Air and argon freeze at 10 to 20 K on the front of a cryopump's cold array, and this part is that front. Behind it, at 16 mm spacing, stand eight dishes 167 mm across, with rims that slope 45 degrees away from the inlet and charcoal on their far side. The cap must hide them from the inlet and let gas in round the edge. It lies against a 4 mm copper plate, the datum. Four M4 screws on a 55 mm circle, at 45 degrees to the axes, pass through both into the cold source. The space enclosed behind the plate's middle has to be vented, through a 4.5 mm hole in the plate's centre. Baffles stand 29.3 mm in front of the plate, and most of that depth is wanted for frost. Every gram lengthens the cool-down. 400 a year.

To hide the dishes the cap needs their outline: a flat floor of 70 mm radius and a rim that rises 13 mm at 45 degrees, 167 mm across in all. It nests in front of the first dish and leaves a slot of about 10.8 mm between the slopes, through which gas gets in behind the cap.

The rim slopes back from the inlet, so the cap itself takes only 0.5 mm from the frost, and 28.8 mm is left beside the screw heads.

The material is OFHC copper, which carries the heat of freezing gas to the middle. At 0.5 mm the cap weighs about 110 g; 1 mm would double what has to be cooled.

It is spun, with a 3 mm inside radius at the bend, then drilled and nickel plated. Four 4.5 mm holes take the screws. A fifth in the middle vents the enclosed space, which would otherwise leak slowly into the vacuum.

CAD program (OpenSCAD, mm):

```openscad
// Array cap.

$fn = 360;

CLEAR_4 = 4.5;
STATION_2_PCD = 55;
LEAF_T = 0.5;  // sheet thickness
LEAF_R = 3;    // inside radius at the bend
DISH_R = 70;
DISH_RISE = 13;
DISH_SLOPE = 45;

eps = 0.01;
arc_steps = 24;

function polar(r, angle) = [r * cos(angle), r * sin(angle)];

function circle_of(pcd, n, start = 0) =
    [for (k = [0 : n - 1]) polar(pcd / 2, start + 360 * k / n)];

// Points from angle a to angle b around a centre
function arc(centre, r, a, b) =
    [for (i = [0 : arc_steps]) centre + polar(r, a + (b - a) * i / arc_steps)];

ARRAY_BOLTS = circle_of(STATION_2_PCD, 4, 45);
ARRAY_HOLES = concat(ARRAY_BOLTS, [[0, 0]]);  // the middle one vents the space behind the plate

module holes(places, d) {
    for (place = places)
        translate([place[0], place[1], -LEAF_T - eps])
            cylinder(d = d, h = LEAF_T + 2 * eps);
}

module dish(r, rise, slope) {
    rim = [r + rise / tan(slope), rise];
    // both faces of the sheet bend around the same centre
    bend = [r - LEAF_R * tan(slope / 2), LEAF_R];

    rotate_extrude()
        polygon(concat(
            [[0, 0], [0, -LEAF_T]],
            arc(bend, LEAF_R + LEAF_T, -90, slope - 90),
            [rim + polar(LEAF_T, slope - 90), rim],
            arc(bend, LEAF_R, slope - 90, -90)
        ));
}

difference() {
    dish(DISH_R, DISH_RISE, DISH_SLOPE);
    holes(ARRAY_HOLES, CLEAR_4);
}
```
